A laser cleaning head of 10 kg is held by its metal neck, 39.2 x 41.2 mm (±0.1), in a two-part clamp 42 mm long. The fixed part is an angle under the neck's 39.2 mm side and along its right 41.2 mm side; we need the loose part that closes the other two sides. Each leg of the angle runs 8 mm past the neck and offers a flat there to pull against. Two M3 screws come through each flat, 13 mm to either side of the clamp's middle and 4 mm outside the neck's face, and reach up to 9.5 mm beyond the flat. They have 0.4 mm of freedom sideways. The part comes off at each change of head. Quantity: 200 a year.

Two sides of the neck are left open, so the jaw is an angle as well, and each of its ends faces one of the flats. Pulled from both ends, it presses the neck into the corner of the fixed part.

Inside, its legs are 39 and 41 mm long, 0.1 to 0.3 mm shorter than the neck. A small gap therefore stays open at each flat, and the screw force goes into the neck.

The legs are 8 mm thick, which leaves 2.5 mm of metal on each side of an M3 thread that runs lengthwise into the end. The threads are 11 mm deep, so a screw reaching 9.5 mm never bottoms. In 6061 that is three diameters of engagement, enough for a joint that is opened often.

It is milled from a block lying on the outside of one leg, with both gripping faces cut in one set-up: the cutter's end makes one and its flank the other, so the corner between them comes out sharp, as drawn. Cut standing on end, it would keep the cutter's radius there, which would hold the jaw off a sharp-edged neck. A 6 mm radius on the outer corner and 1 mm chamfers on the end edges keep it kind to hands and to the fibre beside it.

The part in CadQuery (millimetres):

```python
"""Clamp jaw, in its place in the clamp. The origin is the middle of the fixed part's underside, with x to the right and z up; CLAMP_TOP is that underside."""

import cadquery as cq

CLAMP_W, CLAMP_H, CLAMP_L, CLAMP_WALL, CLAMP_R, CLAMP_CHAMFER = 55, 57, 42, 8, 6, 1
CLAMP_SCREW_Y = 13
TAP_D, TAP_PITCH, TAP_DEPTH = 3, 0.5, 11

CLAMP_TOP = cq.Plane(((CLAMP_WALL - CLAMP_W) / 2, 0, 0), (1, 0, 0), (0, 0, -1))
CLAMP_SIDE = cq.Plane((CLAMP_W / 2, 0, CLAMP_H - CLAMP_WALL / 2), (0, 0, 1), (1, 0, 0))
CLAMP_SCREWS = ((0, -CLAMP_SCREW_Y), (0, CLAMP_SCREW_Y))

# The square frame parts at two opposite corners: the jaw is what lies in one square, the fixed part is the rest.
middle = cq.Workplane("XY", origin=(0, 0, CLAMP_H / 2))
jaw = (
    middle.box(CLAMP_W, CLAMP_L, CLAMP_H)
    .edges("|Y").fillet(CLAMP_R)
    .faces("<Y or >Y").edges().chamfer(CLAMP_CHAMFER)
    .cut(middle.box(CLAMP_W - 2 * CLAMP_WALL, CLAMP_L, CLAMP_H - 2 * CLAMP_WALL))
    .intersect(middle.box(CLAMP_W, CLAMP_L, CLAMP_H).translate((-CLAMP_WALL, 0, CLAMP_WALL)))
)

# Blind tapped holes, each with the drill that goes ahead of the tap
for face in (CLAMP_TOP, CLAMP_SIDE):
    jaw = (
        jaw.copyWorkplane(cq.Workplane(face).workplane(offset=-CLAMP_WALL))
        .pushPoints(CLAMP_SCREWS).hole(TAP_D, TAP_DEPTH)
        .pushPoints(CLAMP_SCREWS).hole(TAP_D - TAP_PITCH, TAP_DEPTH + 3 * TAP_PITCH)
    )

result = jaw
```
